Needed: 30,000 pins a year to hinge the lid of a small laboratory centrifuge.

Measured along the hinge from the middle of the machine:
- The housing's plastic hinge block reaches 30.4 mm to each side and has 2.35 mm holes in line through its end walls, which are 2.6 mm thick.
- A lid knuckle runs from 30.6 to 33.6 mm on each side, with a 2.6 mm hole. Outside it there is a round recess, 4 mm across at its floor.
- A coil spring sits on the pin inside the block; its bore shrinks to 3.0 mm when wound.

The lid must turn freely while the pin stays still in the block. The pin must not creep out in 25,000 openings, yet service staff must be able to remove it. When the lid hits its stop, allow 70 N at each knuckle. Ethanol and water reach the pin.

The holes almost settle the diameter: 2.4 mm is a press fit of 0.05 mm in the block and runs free in the knuckles and the spring. With 70 N at the middle of a knuckle, 1.7 mm outside the block, bending is 70 × 1.7 / (π × 2.4³ / 32) ≈ 88 MPa, low for 304 stainless wire, which also stands the cleaning.

The pin is 67 mm long, so its tip ends just inside the far knuckle. A head 3.6 mm across and 0.8 mm high drops into the recess and shows when the pin is home. So small a head is formed in one blow on a cold header, cheaper at this volume than turning.

A knurl rolled where the pin passes the block's wall next to the head keeps it from turning or creeping; a knurl for the far wall would plough open the near wall's hole on its way in. A plain shank would leave only the light press fit to hold the pin. The knurl is 2.5 mm across its crests, so its ridges stand 0.05 mm proud of the shank and bite into the plastic, yet pass through the knuckle's 2.6 mm hole. It starts 3.6 mm under the head and is 2 mm long, which keeps it within the thickness of the wall and clear of the turning knuckle. The tip is chamfered by 0.3 mm to find the holes, and a punch drives the pin out again.

CAD program (CadQuery, mm):

```python
"""Hinge pin. z = 0 is under the head, 33.8 mm from the middle of the machine; the tip points to -z.

The knurl grips the hinge block's wall next to the head. A punch on the tip drives the pin out.
"""

import cadquery as cq

PIN_D = 2.4
PIN_L = 67
PIN_HEAD_D = 3.6
PIN_HEAD_H = 0.8
KNURL_D = 2.5  # across the crests
KNURL_L = 2
KNURL_START = 3.6  # under the head
KNURL_RIDGES = 16

shank = cq.Workplane("XY").circle(PIN_D / 2).extrude(-PIN_L).faces("<Z").edges().chamfer(0.3)
head = cq.Workplane("XY").circle(PIN_HEAD_D / 2).extrude(PIN_HEAD_H).faces(">Z").edges().chamfer(0.3)
# straight ridges with 90 degree crests, rooted in the shank
knurl = (
    cq.Workplane("XY", origin=(0, 0, -KNURL_START))
    .polarArray(KNURL_D / 2 - 0.15, 0, 360, KNURL_RIDGES)
    .polygon(4, 0.3)
    .extrude(-KNURL_L)
)
pin = shank.union(knurl).union(head)

result = pin
```
